All the liquid of a 5 L spray tank leaves through this neck, which points straight down from the sump.

Tank side: HDPE, 3 mm wall, flat floor 56 mm across with rounded edges, 25 mm hole. Pipe side: a cap with the hose elbow screws on. With its gasket squeezed, the cap's M38 × 2 internal thread covers the neck from 2.3 to 11.9 mm back from the mouth, and the cap ends there. It is 48 mm across. The gasket is flat, 22 to 37 mm in diameter.

Flow is under 4 L/min by pump suction, and the tank is vented. Ground clearance is short, so keep the neck low. It must never weep, and the cap comes off for cleaning after each day's work. 300 a year.

Keeping it low is the main demand, so I work back from the cap. The cap covers 11.9 mm. With a 2.5 mm flange beneath, a total of 15 mm leaves about 0.6 mm between cap and flange.

On so short a neck the thread can't run into the flange. It is 9 mm long, and behind it the neck is relieved to 35.4 mm. That is smaller than the crests of the cap's thread, so the cap screws past the end of the neck's thread and the gasket does the stopping.

The bore is 20 mm, plenty for 4 L/min, and leaves a broad land for the gasket. A spigot centres the neck in the 25 mm hole. It is 24.7 mm across, because a full 25 mm would leave it no play to spin in. The 44 mm flange is spin-welded to the sump's floor, driven by two flats 40 mm apart that miss the thread.

It is HDPE like the tank, or it wouldn't weld, and turned from tube, which needs no mould.

The model, in CadQuery:

```python
"""Outlet neck, drawn upside down: its mouth is at the top."""

import cadquery as cq

TANK_WALL = 3
NECK_FLANGE_T = 2.5
OUTLET_D = 38
OUTLET_L = 15
OUTLET_BORE = 20
OUTLET_HOLE, OUTLET_FLANGE, OUTLET_THREAD, OUTLET_CORE = 25, 44, 9, 35.4
OUTLET_FLATS = 40
SPIN_PLAY = 0.3  # on diameter, for the spigot to spin in its hole


def turned(profile):
    """A body of revolution from (station, diameter) pairs."""
    return (
        cq.Workplane("XZ")
        .polyline([(d / 2, s) for s, d in profile])
        .close()
        .revolve(360, (0, 0), (0, 1))
    )


def neck_foot(hole, flange):
    """Spigot and flange of a neck; z = 0 is the tank's skin."""
    spigot = hole - SPIN_PLAY
    return [(-TANK_WALL, spigot - 1), (0.5 - TANK_WALL, spigot), (0, spigot), (0, flange), (NECK_FLANGE_T, flange)]


OUTLET_PROFILE = [*neck_foot(OUTLET_HOLE, OUTLET_FLANGE), (NECK_FLANGE_T, OUTLET_CORE), (OUTLET_L - OUTLET_THREAD, OUTLET_CORE), (OUTLET_L - OUTLET_THREAD, OUTLET_D),
                  (OUTLET_L - 0.5, OUTLET_D), (OUTLET_L, OUTLET_D - 1)]

result = turned([*OUTLET_PROFILE, (OUTLET_L, OUTLET_BORE), (-TANK_WALL, OUTLET_BORE)]).intersect(
    cq.Workplane("XY").box(OUTLET_FLATS, 2 * OUTLET_FLATS, 2 * OUTLET_FLATS)
)
```
